Coolant at up to 20 bar has to cross from a standing steel ring into a turning tool disc on a lathe turret, and only into the station that is working. Design the piece that bridges the gap.

Measure from the disc's ground steel back. The ring's face is 1 mm behind it. A 14 mm bore in the ring ends 22 mm behind the disc, where a 6 mm passage brings the coolant. A spring lies at the bottom of the bore, 13 mm outside and 10.6 mm inside, and pushes with 29 N at its fitted length of 10 mm.

The disc has sixteen 5.5 mm drillings on a radius of 113 mm, 44 mm apart. One faces the bore at each station. The disc turns at up to 500°/s with the piece still touching it. Yearly need: 200.

This is a face seal that floats in its bore, turned from phosphor bronze because it rubs on the steel disc at 8.7 rad/s × 0.113 m = 1 m/s.

The spring's room leaves a length of 12 mm. The outside is 13.95 mm, so the bush slides freely in its 14 mm bore and follows the disc. An O-ring groove, 2 mm wide with an 11.5 mm floor, seals it there.

The 6 mm bore covers the disc's 5.5 mm drilling. Around it, inside a 0.8 mm chamfer, lies a sealing land 12.35 mm across. The coolant itself holds this land shut: 20 bar on the back, between 14 and 6 mm, gives 126 mm² × 2 N/mm² = 251 N. Even with full pressure across the whole land, only 92 mm² × 2 = 183 N pushes back. The spring makes the first contact before pressure builds.

The part in FreeCAD (millimetres):

```python
"""Coolant bush."""

import FreeCAD as App
import Part
from FreeCAD import Vector

RUN = 0.05
THIN_GROOVE = (1.25, 2)
COOLANT_D = 6
BUSH_D = 14
BUSH_L = 12
BUSH_SEAL = 7

bore = COOLANT_D / 2
outside = (BUSH_D - RUN) / 2
chamfer = 0.8

# The O-ring's groove in the bush's outside
deep, wide = THIN_GROOVE
floor = BUSH_D / 2 - deep
low, high = BUSH_SEAL - wide / 2, BUSH_SEAL + wide / 2

# Closed half section of (radius, z), revolved about z
half = [
    (bore, 0),
    (outside - chamfer, 0),
    (outside, chamfer),
    (outside, low),
    (floor, low),
    (floor, high),
    (outside, high),
    (outside, BUSH_L - chamfer),
    (outside - chamfer, BUSH_L),
    (bore, BUSH_L),
]
points = [Vector(r, 0, z) for r, z in half]
profile = Part.Face(Part.makePolygon(points + points[:1]))
bush = profile.revolve(Vector(0, 0, 0), Vector(0, 0, 1), 360)

result = bush
Part.show(result)
```
